On a mask aligner, the hand-moved stage is locked by clamping it to a fixed rod. Design the rod.

Distances run to the right from the face of the post that holds it. The post has an M5 thread, 14 mm through. A carrier on the stage rides along the rod. It is 74 mm long, needs 40 mm of travel and starts against the post. Its bore is 6.1 mm in the middle and 6.6 mm toward the ends. A screw in the carrier presses the rod against the back of this bore with 125 N. At the far end a round cap with an M5 thread, 8.5 mm deep, seats on the rod and stops the carrier; nothing else supports that end.

The stage can be pushed along the rod with 30 N. The rod is handled, in clean-room air, and must slide smoothly without oil. We make 30 machines a year, each with one.

What matters is a smooth round surface and an exact distance between two shoulders.

- **Length.** The shoulders stand 74 + 40 = 114 mm apart, so post and cap end the travel without further stops.
- **Diameter, 6 mm.** It runs in the 6.1 mm bore. If it lies central there, clamping moves it sideways by 0.05 mm. As it is held at one end only, it gives way: at the start of travel, with the screw 37 mm from the post, this takes 3 x 193 000 x 63.6 x 0.05 / 37³ = 36 N, and less further out.
- **Ends.** M5 studs, 12 mm long at the post and 7 mm at the cap, are smaller than the rod and so leave a shoulder to tighten against. A relief 3.8 mm in diameter lets each shoulder seat fully. It carries the 30 N at 30 / 11.3 = 2.65 MPa. Bending counts for far more: clamping at the start of travel puts 36 x 37 = 1332 N mm on the relief at the post. Its section modulus is 5.39 mm³, so this makes 1332 / 5.39 = 247 MPa if the narrow shoulder takes none of it. Annealed 303 yields at about 240 MPa, so the bar must be cold-drawn.

I use cold-drawn and ground 303 stainless bar, with a yield strength of at least 400 MPa, and turn only the ends. The sliding surface comes finished, and it doesn't rust where hands touch it.

The part in CadQuery (millimetres):

```python
"""Clamp rod."""

import cadquery as cq

PITCH = {2: 0.4, 3: 0.5, 4: 0.7, 5: 0.8, 6: 1, 8: 1.25, 10: 1.5, 12: 1.75}
SCAN = 20
CLAMP_ROD_D = 6
CARRIER_HALF = 37
CLAMP_ROD_L, ROD_STUD = 2 * (CARRIER_HALF + SCAN), 7
STUD_D = 5
RELIEF_D = round(STUD_D - 1.5 * PITCH[STUD_D], 1)
RELIEF_L = 2 * PITCH[STUD_D]


def turned(d, start, end, edge=0.2):
    """A length of shaft along z. Outer corners are chamfered."""
    return (
        cq.Workplane("XY", origin=(0, 0, start))
        .circle(d / 2)
        .extrude(end - start)
        .edges("%CIRCLE")
        .chamfer(edge)
    )


# The core shows as the thread reliefs at both shoulders
core = (
    cq.Workplane("XY", origin=(0, 0, -RELIEF_L))
    .circle(RELIEF_D / 2)
    .extrude(CLAMP_ROD_L + 2 * RELIEF_L)
)

result = (
    core.union(turned(CLAMP_ROD_D, 0, CLAMP_ROD_L))
    .union(turned(STUD_D, -12, -RELIEF_L))
    .union(turned(STUD_D, CLAMP_ROD_L + RELIEF_L, CLAMP_ROD_L + ROD_STUD))
)
```
